- Grip of a hand prayer wheel, held upright for up to an hour. A drum turns on a fixed shaft above it.
- Datum: outer end face of the brass cap on its neck; depths run down from there.
- Cap: 13 mm outside, bore 11 mm from 1 mm to its mouth at 9 mm.
- Shaft: a knurled 4.2 mm tail on the axis, ending at 32 mm.
- Loads: 150 N pulling the shaft out; 100 N sideways, 25 mm above the datum.
- A 13 mm ball hangs beside it at rest, 25.5 mm off the axis: stay within 15 mm radius.
- The gift box leaves 115 mm below the datum.
- Dry use, sweaty hands.
- 20,000 a year.

Walnut is warm to hold and light. It is turned with the grain along the axis, drilled and oiled; tenon and socket stay bare, because glue needs dry wood.

The tenon is 10.9 mm for the 11 mm cap and stops 0.3 mm short of its floor, so the cap seats on the shoulder at 9 mm. The socket is 4.4 mm wide and 34 mm deep, which leaves 0.1 mm of glue round the tail and 3.3 mm below it. The tail has 30.7 mm in wood, or 405 mm², so 150 N is only 0.37 MPa.

The sideways load bends the tenon's root: 100 x 34 / 124 mm³ = 27 MPa, well within walnut. Pressure at the socket's mouth is closer to the limit and needs a test.

Below the cap the neck narrows to about 12.6 mm, swells to 18 mm at 53 mm for the palm, and tapers to a blunt end at 94 mm, rounded 6 mm.

The part in FreeCAD (millimetres):

```python
"""Handle."""

import FreeCAD as App
import Part
from FreeCAD import Vector

EDGE = 0.3  # half the chamfer on the tenon's end
FERRULE_H = 9
FERRULE_BORE = 11
GLUE_GAP = 0.1
TENON_D, TENON_L = FERRULE_BORE - GLUE_GAP, 7.7  # ends short of the ferrule's floor
TENON_Z = TENON_L - FERRULE_H
HANDLE = [(6.4, -9), (6.3, -16), (7.2, -28), (9, -53), (7.2, -87)]  # radius, height
HANDLE_L, HANDLE_END_R = 94, 6
SOCKET_D, SOCKET_L = 4.4, 34


def tangent_arc(start, tangent, end):
    """Arc from start to end that leaves start along the unit vector tangent."""
    chord = end - start
    to_middle = (tangent + chord / chord.Length).normalize()
    middle = start + to_middle * (chord.Length ** 2 / (2 * to_middle.dot(chord)))
    return Part.Arc(start, middle, end).toShape()


tenon_r = TENON_D / 2
points = [Vector(r, 0, z) for r, z in HANDLE]
half = Part.makePolygon([
    Vector(0, 0, -HANDLE_L),
    Vector(0, 0, TENON_Z),
    Vector(tenon_r - 2 * EDGE, 0, TENON_Z),
    Vector(tenon_r, 0, TENON_Z - 2 * EDGE),
    Vector(tenon_r, 0, -FERRULE_H),
    points[0],
]).Edges
arc = Part.Arc(points[0], points[1], points[2]).toShape()
half.append(arc)
for start, point in zip(points[2:], points[3:]):
    arc = tangent_arc(start, arc.tangentAt(arc.LastParameter), point)
    half.append(arc)

# the last arc runs on straight to the end, where the corner is rounded
end = arc.tangentAt(arc.LastParameter)
corner_r = HANDLE[-1][0] + (-HANDLE_L - HANDLE[-1][1]) * end.x / end.z
setback = HANDLE_END_R * -end.z / (1 - end.x)
round_start = Vector(corner_r - setback * end.x, 0, -HANDLE_L - setback * end.z)
round_end = Vector(corner_r - setback, 0, -HANDLE_L)

half += [
    Part.LineSegment(points[-1], round_start).toShape(),
    tangent_arc(round_start, end, round_end),
    Part.LineSegment(round_end, Vector(0, 0, -HANDLE_L)).toShape(),
]
handle = Part.Face(Part.Wire(half)).revolve(Vector(0, 0, 0), Vector(0, 0, 1), 360)
socket = Part.makeCylinder(SOCKET_D / 2, SOCKET_L, Vector(0, 0, TENON_Z - SOCKET_L))

result = handle.cut(socket)
Part.show(result)
```
